Four straps hold an exoskeleton's two trunk wings round the wearer. Each strap end needs something on the wing to turn round.

- Strap: webbing 38 mm wide and 1.5 mm thick. It passes through, folds back and closes on itself, and is threaded by hand.
- Wing: a round nylon boss of 14 mm with a 4.2 mm hole through its middle.
- Pull: up to 330 N, along the boss's face. Its direction shifts a little with the wearer's girth.
- It lies against clothing and gets sweaty, and mustn't fray the webbing.
- Yearly need: 160.

A flat triangular loop on a single 4 mm rivet can swivel, so the strap always pulls straight. The nose round the rivet hole has a 7.5 mm radius and covers the boss. From there the sides spread to a 40 x 4.5 mm slot, which leaves the webbing 1 mm free at each edge.

The outer bar decides the section. It is 4.5 mm deep and 2 mm thick, with its ends built into the frame. There 330 N gives 330 x 40 / 12 = 1,100 N mm, and over 2 x 4.5² / 6 = 6.75 mm³ that is 163 MPa. Stainless 304 yields at a little over 200 MPa.

The outline is laser-cut from sheet and needs no bending. Tumbling rounds the edges for the webbing, and passivating helps the steel against sweat.

The part in FreeCAD (millimetres):

```python
"""Trunk strap loop."""

import math
import FreeCAD as App
import Part
from FreeCAD import Vector

RIVET_HOLE = 4.2
LEG_WEB = 25
TRUNK_WEB = 38
LOOP_T, LOOP_SLOT, LOOP_BAR, LOOP_NOSE = 2, 4.5, 4.5, 7.5
LOOP_REACH = {LEG_WEB: 17.5, TRUNK_WEB: 24}  # from the rivet to the bar


def polar(radius, angle):
    return radius * math.cos(math.radians(angle)), radius * math.sin(math.radians(angle))


def upright_edges(shape):
    return [e for e in shape.Edges if abs(e.CenterOfMass.z - LOOP_T / 2) < 1e-4]


web = TRUNK_WEB

reach, half = LOOP_REACH[web], web / 2 + 1 + LOOP_BAR
x, y = polar(LOOP_NOSE, 128)
shoulder, end = reach - LOOP_SLOT - 1.5, reach + LOOP_BAR
sides = Part.makePolygon([
    Vector(x, -y, 0),
    Vector(shoulder, -half, 0),
    Vector(end, -half, 0),
    Vector(end, half, 0),
    Vector(shoulder, half, 0),
    Vector(x, y, 0),
])
nose = Part.Arc(Vector(x, y, 0), Vector(-LOOP_NOSE, 0, 0), Vector(x, -y, 0)).toShape()
outline = Part.Face(Part.Wire(sides.Edges + [nose]))

loop = outline.extrude(Vector(0, 0, LOOP_T))
loop = loop.makeFillet(3, [e for e in upright_edges(loop) if e.CenterOfMass.x > 0])

rivet_hole = Part.makeCylinder(RIVET_HOLE / 2, LOOP_T)
slot = Part.makeBox(LOOP_SLOT, web + 2, LOOP_T, Vector(reach - LOOP_SLOT, -(web + 2) / 2, 0))
slot = slot.makeFillet(1, upright_edges(slot))

result = loop.cut(rivet_hole).cut(slot)
Part.show(result)
```
